On the end of a hand crank, a revolving grip needs a pin to turn on. The grip is 62 mm long, with a bore that starts at 10.3 mm by the arm and a recess at its outer end, 13.6 mm wide and 6 mm deep; the arm is 8 mm thick, with an 8 mm hole countersunk at 90° to 11 mm on the face away from the grip, and nothing may stand out from that face. The hand pushes sideways with up to 175 N, at about the middle of the grip, and the grip must neither bind nor come off in a damp or oily hand. One per crank, 600 a year.

The grip never needs to come off, so the pin is riveted into the arm. That is cheaper than a thread and can't work loose as the grip turns. S355 is strong enough and still spreads cold.

It is turned in one piece. A 7.97 mm tail fills the arm's hole and is spread flush into the countersink; a 3 mm centre hole is drilled in its end. The 10 mm shank is 56.6 mm long, which is 0.6 mm more than the grip's bore, so riveting can't pinch the grip. A 13 mm head, 5 mm thick, holds the grip on and stays below its end face.

The tail is the weakest section. With the hand's 175 N at 31 mm it bends with 5.4 N m, or 109 MPa, under a third of the yield strength. The pin is zinc plated, 8 µm thick, before it is set.

The model, in CadQuery:

```python
"""Spindle. As riveted."""

from math import sqrt
import cadquery as cq

RUN = 0.06
FLOAT = 0.3
EDGE = 0.5
ARM_T = 8
GRIP_L = 62
SPINDLE_D, SPINDLE_HEAD, SPINDLE_HEAD_L = 10, 13, 6  # inside the grip
RIVET_D, RIVET_HEAD, RIVET_CENTRE = 8, 11, 3  # its tail is riveted flush into the arm

CENTRE_D = 8  # centre holes, 60 degrees

tail = RIVET_D - RUN / 2
shoulder = ARM_T + GRIP_L - SPINDLE_HEAD_L + 2 * FLOAT
length = shoulder + SPINDLE_HEAD_L - 1

result = (
    cq.Workplane("XZ")
    .polyline([
        (0, RIVET_CENTRE / 2 * sqrt(3)),
        (RIVET_CENTRE / 2, 0),
        (RIVET_HEAD / 2, 0),
        (tail / 2, (RIVET_HEAD - tail) / 2),
        (tail / 2, ARM_T),
        (SPINDLE_D / 2, ARM_T),
        (SPINDLE_D / 2, shoulder),
        (SPINDLE_HEAD / 2, shoulder),
        (SPINDLE_HEAD / 2, length - EDGE),
        (SPINDLE_HEAD / 2 - EDGE, length),
        (CENTRE_D / 2, length),
        (0, length - CENTRE_D / 2 * sqrt(3)),
    ])
    .close()
    .revolve(360, (0, 0, 0), (0, 1, 0))
)
```
